On a facade-washing drone, water enters the lance near its front end. This fitting joins three things whose axes meet in one point, the datum, in one upright plane.

- From behind: a dry carrying tube, 14 mm outside, held by an M4 cross bolt 10 mm from its end. The tube enters 20 mm, from a face 36 mm behind the datum.
- In front: a pipe with a male G 1/4 thread, sealed and kept from turning by anaerobic sealant; face 26 mm ahead.
- From below and behind, 65° from the carrying tube: a hose end with a male G 1/4 thread and a bonded seal; face 36 mm out.
- Water: 15 L/min at 200 bar, bore 8 mm, none of it into the carrying tube.
- The jet pushes back with 50 N. The hose hangs slack.
- Detergent. 300 a year.

All three axes lie in one plane, so the piece can be cut from 20 mm stainless 304 plate. Its outline is a 22 mm high bar with a branch. The three holes are then drilled from its edges, with no welds to leak.

The thinnest metal under pressure is beside the G 1/4 threads: (20 − 13.16) / 2 = 3.4 mm. At 200 bar the hoop stress there is about 51 MPa, a quarter of yield.

The two 8 mm water bores meet at the datum. The tube's socket is blind, and about 7 mm of solid metal remains between it and the water. The socket is 14.2 mm wide, because at 14.0 mm, the tube's own size, the tube would have no clearance to slide in. The M4 bolt crosses that dry socket through a 4.5 mm hole, with its head sunk 1 mm. The threads run 12.5 mm deep, past the 10 mm that a fitting screws in.

The model, in build123d:

```python
"""Inlet piece, drawn lying on its side: the origin is the datum, x points ahead and y points up."""

from math import cos, radians, sin, tan
from build123d import *

BOOM_D = 14
BOOM_PLAY = 0.2  # lets the tube slide into its socket
INLET_T, INLET_H, INLET_BACK, INLET_FRONT, BRANCH_L, BRANCH_ANGLE, BOOM_SEAT, INLET_SINK = 20, 22, 36, 26, 36, 65, 20, 1
PORT_D = 13.16
PORT_CORE = 11.8
PORT_L = 10
WATER_BORE = 8
CLEAR = {3: 3.4, 4: 4.5, 5: 5.5, 6: 6.6, 8: 9}
DOWN = (Align.CENTER, Align.CENTER, Align.MAX)


def polar(r, angle):
    return r * cos(radians(angle)), r * sin(radians(angle))


def facing(origin, z, x=None):
    return Location(Plane(origin, x_dir=x, z_dir=z))


def rounded_outline(corners):
    """A sketch through (x, y) or (x, y, radius) corners."""
    with BuildSketch(mode=Mode.PRIVATE) as sketch:
        Polygon(*[c[:2] for c in corners], align=None)
        for c in corners:
            if len(c) > 2:
                fillet(sketch.vertices().sort_by_distance((*c[:2], 0))[0], c[2])
    face = sketch.sketch.face()
    return face if face.normal_at().Z > 0 else -face


def spun(profile):
    """An (r, z) profile turned about Z."""
    return Solid.revolve(Plane.XZ * rounded_outline(profile), 360, Axis.Z)


def cone_of(d):
    return d / 2 / tan(radians(59))


def drill(places, d, depth):
    """Drilled holes, down the -z of each place."""
    with Locations(*places):
        add(spun([(0, 0), (d / 2, 0), (d / 2, -depth), (0, -depth - cone_of(d))]), mode=Mode.SUBTRACT)


def bore(places, d, depth):
    """Through or flat-bottomed holes, down the -z of each place."""
    with Locations(*places):
        Cylinder(d / 2, depth, align=DOWN, mode=Mode.SUBTRACT)


BRANCH = facing((*polar(BRANCH_L, 180 + BRANCH_ANGLE), 0), (*polar(1, 180 + BRANCH_ANGLE), 0))
INLET_PORTS = [facing((INLET_FRONT, 0, 0), (1, 0, 0)), BRANCH]

with BuildPart() as inlet:
    with BuildSketch() as side:
        with Locations(((INLET_FRONT - INLET_BACK) / 2, 0)):
            Rectangle(INLET_FRONT + INLET_BACK, INLET_H)
        Rectangle(BRANCH_L, INLET_H, rotation=180 + BRANCH_ANGLE, align=(Align.MIN, Align.CENTER))
        fillet(side.vertices().filter_by(lambda v: abs(v.Y + INLET_H / 2) < 0.01 and -INLET_BACK + 1 < v.X < INLET_FRONT - 1), 5.5)
    extrude(amount=INLET_T / 2, both=True)
    for port, length in zip(INLET_PORTS, (INLET_FRONT, BRANCH_L)):
        drill([port], WATER_BORE, length + 1)
        drill([port], PORT_CORE, PORT_L + 5)
        bore([port], PORT_D, PORT_L + 2.5)
    drill([facing((-INLET_BACK, 0, 0), (-1, 0, 0))], BOOM_D + BOOM_PLAY, BOOM_SEAT)
    for d, depth in ((CLEAR[4], INLET_T), (8, INLET_SINK)):
        bore([Pos(BOOM_SEAT / 2 - INLET_BACK, 0, INLET_T / 2)], d, depth)

result = inlet.part
```
